In a robot's frame, the tops of three pivot housings must be tied together, 44 mm above the floor. From the robot's middle, two wheel housings stand 218 mm behind and 160 to either side, and a tool's housing 170 behind on the centreline. Each has a 64 mm top flange with four M4 threads on a 56 circle, and a 42 mm bearing to be kept in. A wheel can push its housing's top sideways with 630 N. Rails have M5 threads 107.5 to either side, at 100 and 174 behind. Ribs for the rear tools have M5 threads at about 261 and 281 behind (159 out) and 264 and 284 behind (119 out). Gearmotors, 40 × 54 mm with a 32 mm motor, lift out upward 46.5 mm inward of each wheel housing's axis, motor inward, and 46.5 ahead of the tool's, motor to the right. Each hangs from a plate on the deck, held by M4 screws 27.5 mm to either side of its shaft, 4 toward the housing and 34 away from it; the tool's has none at the front right. Two circuit boards stand on the deck on M3 standoffs, 67 × 47 mm apart, centred 125 behind and 122 to either side. The space is dry. Forty a year.

The deck works mainly in its own plane, so sheet is right: 2.5 mm 5052-H32, laser-cut. The wheel's 630 N goes through four M4 screws, 16 MPa in the holes.

The gearmotor openings cost most of the metal. Each takes 41 mm out of the cross strip between the wheels and leaves 13 mm ahead and 15.5 mm behind. A 5.4 mm hole in each strip, for a clinch nut that holds the motor's plate, takes these down to 7.6 and 10.1 mm. I bend a 20 mm lip down along the rear edge, 200 mm long, which backs most of the rear strip. It is the only bend, with a 2.5 mm inside radius.

Over each bearing the hole is 37 mm, so the sheet overlaps the 42 mm outer ring by 2.5 mm and keeps it in its seat. No retaining ring is needed.

Two wings run forward on the rails, and two tabs reach back to 291 mm over the ribs, so the tools' moment passes into deck and floor together. A narrow tongue in the middle goes forward to 80 mm and carries the tool drive. The motor's opening runs out through the tongue's right side, so a front edge kept ahead of the gearbox would be a strip only 2 mm wide and 41 mm long, with a stub hanging on its end. It would carry nothing and bend at a touch. So the gearbox's opening runs out through the front edge at its full 41 mm, and the stub is cut away too.

Some clinched parts sit too near the sheet's edge: a nut's centre 6 mm from it, where about 7 is usual, and a standoff's 4.5 mm, where about 6 is. The left wing can't be widened inward by the 1.5 mm that its standoffs lack, because a circuit board on the floor lifts out past it with 1 mm to spare. The edge would bulge, so a fixture holds it while nuts and standoffs are pressed in. As the left wing needs the fixture anyway, it also serves the right wing and the nuts, where the sheet could be widened.

CAD program (build123d, mm):

```python
"""Rear deck. x points to the robot's tail, y to its right and z up from the ground; the top of the robot's floor lies at 296."""

import math
from build123d import *

AXLE_X = 218
TRACK_Y = 160
SWING_X = 170
PIVOT, TOE = (410, 149, 347), 4  # the trimmer arms' pivot, and how far they trail outward
CLEAR4 = 4.5
CLEAR5 = 5.5
CLINCH = {4: (5.4, 7.9), 5: (6.4, 8.7)}  # a clinch nut's hole and body
RIB_Y = 20
EAR_R = 33.5
DECK_LOW, DECK_T, DECK_EDGE, DECK_LIP, DECK_LIP_HALF, DECK_BEND = 340, 2.5, 36, 20, 100, 2.5
DECK_TOP = DECK_LOW + DECK_T
FRONT_SHELF, REAR_SHELF = 140, (80, 34)  # how far each deck reaches in; the rear shelf's half width
WING_END, WING_Y, TAB_END, TAB_Y = 84, (94, 151), 291, (108, 170)  # the decks' wings lie on the rails, the rear deck's tabs on the ribs
RAIL_Y = 121
RAIL_NUT = 13.5
RAIL_NUTS = (-174, -100, 100, 174)
RIB_TOP_SCREWS = (-148, -128)
PACK_X = 295
SWIVEL_PCD = 56
B6004 = (20, 27, 42, 12)
MODULE = 1.5
GEAR_TEETH = 42
PINION_TEETH = 20
MESH = MODULE * (GEAR_TEETH + PINION_TEETH) / 2
GEARBOX = ((-20, 20), (-41, 13))
MOTOR_D = 32
PLATE_SCREWS = [(x, y) for x in (-27.5, 27.5) for y in (-34, 4)]
MOTOR_LINES = {"Steering gearmotor": ((0, -41), (0, -93)), "Swing gearmotor": ((-20, -22), (-82, -22))}  # each motor's axis, from its gearbox
DRIVER_SIZE = (76, 56)
POWER_SIZE = (124, 80)
BOARD_EDGE = 4.5
DRIVER_AT = {"front left": (-125, -122), "front right": (-125, 122), "rear left": (125, -122), "rear right": (125, 122), "flail": (132, -65)}
POWER_AT, POWER_OVERHANG = (-204, -30), 17.5  # the board reaches past its front screws
UNITS = {"Battery": ((-303, 0), [(x, y) for x in (-22, 22) for y in (-36, 36)]), "Mixer": ((-51, 66), [(0, -20), (0, 20)]),
         "Circulation pump": ((-52, -66), [(0, -16), (0, 16)]), "Dosing pump": ((-52, 0), [(0, -22), (0, 22)]),
         "Converter": ((-108, 0), [(-11, -50), (11, 50)]), "Computer": ((-197, 42), [(-43, 0), (43, 0)]),
         "Cooler": ((PACK_X, 0), [(x, y) for x in (-27, 27) for y in (-86, 86)])}
CUT = Mode.SUBTRACT


def circle_of(d, count=4, start=45, centre=(0, 0)):
    turns = [math.radians(start + 360 * k / count) for k in range(count)]
    return [(centre[0] + d / 2 * math.cos(a), centre[1] + d / 2 * math.sin(a)) for a in turns]


def outline(corners, plane=Plane.XY):
    """The face inside corners (u, v) or (u, v, radius)."""
    spots, bends = [Vector(c[0], c[1]) for c in corners], []
    for k, (corner, here) in enumerate(zip(corners, spots)):
        a, b = (spots[k - 1] - here).normalized(), (spots[(k + 1) % len(spots)] - here).normalized()
        r, half = corner[2] if len(corner) > 2 else 0, math.acos(max(-1, a.dot(b))) / 2
        run = r / math.tan(half)
        bends.append((here + a * run, here + (a + b).normalized() * (r / math.sin(half) - r), here + b * run) if r else (here,))
    edges = []
    for bend, after in zip(bends, bends[1:] + bends[:1]):
        edges += [Edge.make_three_point_arc(*bend)] if len(bend) > 1 else []
        edges += [Edge.make_line(bend[-1], after[0])] if (bend[-1] - after[0]).length > 1e-6 else []
    return plane * Face(Wire(edges))


def rectangle(x, y, r=0):
    return outline([(x[0], y[0], r), (x[1], y[0], r), (x[1], y[1], r), (x[0], y[1], r)])


def trimmer_frame(side):
    """On the arm's pivot, x trailing."""
    return Pos(PIVOT[0], side * PIVOT[1], PIVOT[2]) * Rot(0, 0, side * TOE)


CORNERS = {"front left": (-1, -1), "front right": (-1, 1), "rear left": (1, -1), "rear right": (1, 1)}
SWING_FRAME = Pos(SWING_X, 0, 0) * Rot(0, 0, 90)


def leg_frame(corner):
    """On the steering axis, y outward."""
    way, side = CORNERS[corner]
    return Pos(way * AXLE_X, side * TRACK_Y, 0) * Rot(0, 0, 90 - 90 * side)


def spots_in(frame, spots):
    return [tuple((frame * Pos(*s)).position)[:2] for s in spots]


def board_holes(size):
    x, y = size[0] / 2 - BOARD_EDGE, size[1] / 2 - BOARD_EDGE
    return [(a, b) for a in (POWER_OVERHANG * (size == POWER_SIZE) - x, x) for b in (-y, y)]


def unit_screws(unit):
    return spots_in(Pos(*UNITS[unit][0]), UNITS[unit][1])


SWIVELS = {**{corner: leg_frame(corner) for corner in CORNERS}, "flail": SWING_FRAME}
MOTORS = {name: "Swing gearmotor" if name == "flail" else "Steering gearmotor" for name in SWIVELS}
GEARBOXES = {**{corner: leg_frame(corner) * Pos(0, -MESH, 0) for corner in CORNERS}, "flail": Pos(SWING_X - MESH, 0, 0) * Rot(0, 0, -90)}
DECKS = {-1: ["front left", "front right"], 1: ["rear left", "rear right", "flail"]}
POWER_POSTS = spots_in(Pos(*POWER_AT), board_holes(POWER_SIZE))
RAIL_SCREWS = [(x, side * (RAIL_Y - RAIL_NUT)) for x in RAIL_NUTS for side in (-1, 1)]
RIBS = [Pos(0, 0, -PIVOT[2]) * trimmer_frame(side) * Pos(0, y, 0) for side in (-1, 1) for y in (-RIB_Y, RIB_Y)]
TAB_BOLTS = [s for rib in RIBS for s in spots_in(rib, [(x, 0) for x in RIB_TOP_SCREWS])]


def driver_posts(names):
    return [s for name in names for s in spots_in(Pos(*DRIVER_AT[name]), board_holes(DRIVER_SIZE))]


def plate_screws(name):
    """The swing motor lies where its plate's first screw would be."""
    return spots_in(GEARBOXES[name], PLATE_SCREWS[name == "flail":])


def gearmotor_way(name):
    """The opening in a deck through which a gearmotor lifts out."""
    x, y = (sorted(pair) for pair in zip(*MOTOR_LINES[MOTORS[name]]))
    grown = lambda pair: (pair[0] - 0.5, pair[1] + 0.5) if pair[0] < pair[1] else (pair[0] - MOTOR_D / 2 - 0.5, pair[0] + MOTOR_D / 2 + 0.5)
    return [GEARBOXES[name] * rectangle(grown(x), grown(y), r) for x, y, r in ((*GEARBOX, 2), (x, y, 0))]


def holes(d, spots):
    with Locations(*spots):
        Circle(d / 2, mode=CUT)


def deck_flat(way, lip=0):
    """A deck from above, as far as its bend and so much beyond."""
    inner, outer, end, edge = AXLE_X - EAR_R, AXLE_X + EAR_R, TRACK_Y + EAR_R, AXLE_X + DECK_EDGE
    shelf = [(FRONT_SHELF, WING_Y[0], 8)] if way < 0 else [(*REAR_SHELF, 4), (inner, REAR_SHELF[1], 8), (inner, WING_Y[0], 8)]
    half = [*shelf, *((WING_END, y, 4) for y in WING_Y), (inner, WING_Y[1], 4), (inner, end, EAR_R), (outer, end, EAR_R), (outer, TRACK_Y - EAR_R),
            (edge - 1, TRACK_Y - EAR_R),
            (edge - 1, DECK_LIP_HALF), (edge + lip, DECK_LIP_HALF)]
    with BuildSketch() as flat:
        add(outline([(way * c[0], -c[1], *c[2:]) for c in half] + [(way * c[0], *c[1:]) for c in half[::-1]]))
        if way > 0:
            add([rectangle((AXLE_X, TAB_END), sorted(side * y for y in TAB_Y), 4) for side in (-1, 1)])
            # the swing gearmotor's opening runs out through the shelf's front edge, and leaves no strip or stub there
            add(rectangle((REAR_SHELF[0] - 1, REAR_SHELF[0] + 10), (GEARBOX[0][0] - 0.5, REAR_SHELF[1] + 1)), mode=CUT)
        for name in DECKS[way]:
            add(gearmotor_way(name), mode=CUT)
            holes(B6004[2] - 5, spots_in(SWIVELS[name], [(0, 0)]))
            holes(CLEAR4, spots_in(SWIVELS[name], circle_of(SWIVEL_PCD)))
            holes(CLINCH[4][0], plate_screws(name))
        if way < 0:
            holes(CLEAR4, unit_screws("Computer"))
        holes(CLEAR5, [s for s in RAIL_SCREWS + TAB_BOLTS if way * s[0] > 0])
        # for standoffs; a fixture holds the sheet's edge while they and the clinch nuts are pressed in
        holes(4.2, driver_posts(DECKS[way][:2]) + (POWER_POSTS if way < 0 else []))
    return flat.sketch.face()


way = 1

start, out = AXLE_X + DECK_EDGE, AXLE_X + DECK_EDGE + DECK_BEND + DECK_T
lip = [(start, DECK_TOP), (out, DECK_TOP, DECK_BEND + DECK_T), (out, DECK_TOP - DECK_LIP), (out - DECK_T, DECK_TOP - DECK_LIP),
       (out - DECK_T, DECK_LOW, DECK_BEND), (start, DECK_LOW)]
with BuildPart() as part:
    extrude(Pos(0, 0, DECK_LOW) * deck_flat(way), DECK_T, dir=(0, 0, 1))
    extrude(outline([(way * c[0], *c[1:]) for c in lip], Plane.XZ), DECK_LIP_HALF, both=True)

result = part.part
```
